Design the piece that carries the coil ends on each end of a motor's stator. Heights are from the stator's end face, radii from its axis.
- Eight poles, 3 mm wide, each lined with 0.2 mm film. The slots run from 14.4 mm out to yoke flats at 18.6 mm.
- Each pole gets 38 turns of 0.4 mm wire, wound in place under tension: a bundle 3 mm wide and 2.8 mm high.
- Inside, a bearing hub of the end cap reaches a radius of 13.5 mm. Outside, the cap's octagonal pocket is 37.8 mm across flats at the stator's face and 5.4 mm deep.
- On one end, a 0.8 mm ring board lies at 3.8 mm, with four 1.4 mm holes at radius 18.3 mm, 22.5 degrees off the poles and 90 degrees apart.
- Both ends use the same piece: 6,000 a year.
- Hot windings, up to 130 °C.

The wire must be guided on all sides while it is wound, and must not reach the hub or the cap. One moulding does this for all eight poles. PA6-GF30 stays stiff under hot, tight wire in walls of 0.8 mm.

A saddle 0.8 mm thick covers each pole's end. Skirts reach 2.5 mm into the slots, with 0.05 mm of play over the film, and locate the piece. An inner guard from 13.8 to 14.6 mm and an octagonal rim from 17.75 mm leave 3.15 mm for the 3 mm bundle. Guard and rim are 3.8 mm high; saddle and wire make 3.6 mm, so the board can lie on top.

Four posts at the octagon's corners end in 1.25 mm pegs for the board's holes. They stand 4.9 mm high in all, still inside the 5.4 mm pocket on the end without a board. The mould parts at the stator's face, and the tall walls have 0.6 degrees of draft.

The model, in CadQuery:

```python
"""Coil former."""

import math
import cadquery as cq

UP = (True, True, False)
POLES = 8
POLE_W = 3
YOKE = 18.6
SLOT_R = 0.4
FORMER_WALL, FORMER_H, FORMER_SKIRT, FORMER_PLAY, FORMER_DRAFT = 0.8, 3.8, 2.5, 0.05, 0.6
LINER_T = 0.2
RIM_OUT = YOKE - FORMER_PLAY
RIM_IN = RIM_OUT - FORMER_WALL
GUARD_IN, GUARD_W = 13.8, 8.4
GUARD_OUT = GUARD_IN + FORMER_WALL
SADDLE_W = POLE_W + 2 * (LINER_T + FORMER_PLAY + FORMER_WALL)
POST_D, PEG_D, PEG_H, PEG_R, PEGS = 2.2, 1.25, 1.1, 18.3, 4
COIL_R = (GUARD_OUT + RIM_IN) / 2
POCKET_R = 1.5


def polar(r, angle):
    return r * math.cos(math.radians(angle)), r * math.sin(math.radians(angle))


PEG_SPOTS = [polar(PEG_R, 180 / POLES + k * 360 / PEGS) for k in range(PEGS)]


def octagon(apothem, radius):
    return (
        cq.Sketch()
        .regularPolygon(apothem / math.cos(math.pi / POLES), POLES, 180 / POLES)
        .vertices()
        .fillet(radius)
        .reset()
    )


# Rim and the guards that keep the end turns off the cap's hub
rim = (
    cq.Workplane("XY")
    .placeSketch(octagon(RIM_OUT, POCKET_R))
    .extrude(FORMER_H, taper=FORMER_DRAFT)
    .cut(
        cq.Workplane("XY")
        .placeSketch(octagon(RIM_IN, POCKET_R - FORMER_WALL))
        .extrude(FORMER_H, taper=-FORMER_DRAFT)
    )
)
guards = (
    cq.Workplane("XY")
    .polarArray(GUARD_IN + FORMER_WALL / 2, 0, 360, POLES)
    .rect(FORMER_WALL, GUARD_W)
    .extrude(FORMER_H, taper=FORMER_DRAFT)
)

# Saddles over the poles, with skirts that reach into the slots
saddles = (
    cq.Workplane("XY")
    .polarArray(COIL_R, 0, 360, POLES)
    .box(RIM_IN - GUARD_OUT + FORMER_WALL, SADDLE_W, FORMER_WALL, centered=UP)
)
skirts = (
    cq.Workplane("XY")
    .polarArray(COIL_R + SLOT_R / 2, 0, 360, POLES)
    .rect(RIM_IN - GUARD_OUT, SADDLE_W)
    .extrude(-FORMER_SKIRT)
    .cut(
        cq.Workplane("XY")
        .polarArray(COIL_R + SLOT_R / 2, 0, 360, POLES)
        .rect(RIM_IN - GUARD_OUT, SADDLE_W - 2 * FORMER_WALL)
        .extrude(-FORMER_SKIRT)
    )
)

# Posts and pegs for the coil board
posts = (
    cq.Workplane("XY")
    .pushPoints(PEG_SPOTS)
    .circle(POST_D / 2)
    .extrude(FORMER_H, taper=FORMER_DRAFT)
)
pegs = (
    cq.Workplane("XY")
    .pushPoints(PEG_SPOTS)
    .circle(PEG_D / 2)
    .extrude(FORMER_H + PEG_H)
)

former = rim.union(saddles).union(guards).union(skirts).union(posts).union(pegs)

result = former.faces(">Z").edges().chamfer(0.2)
```
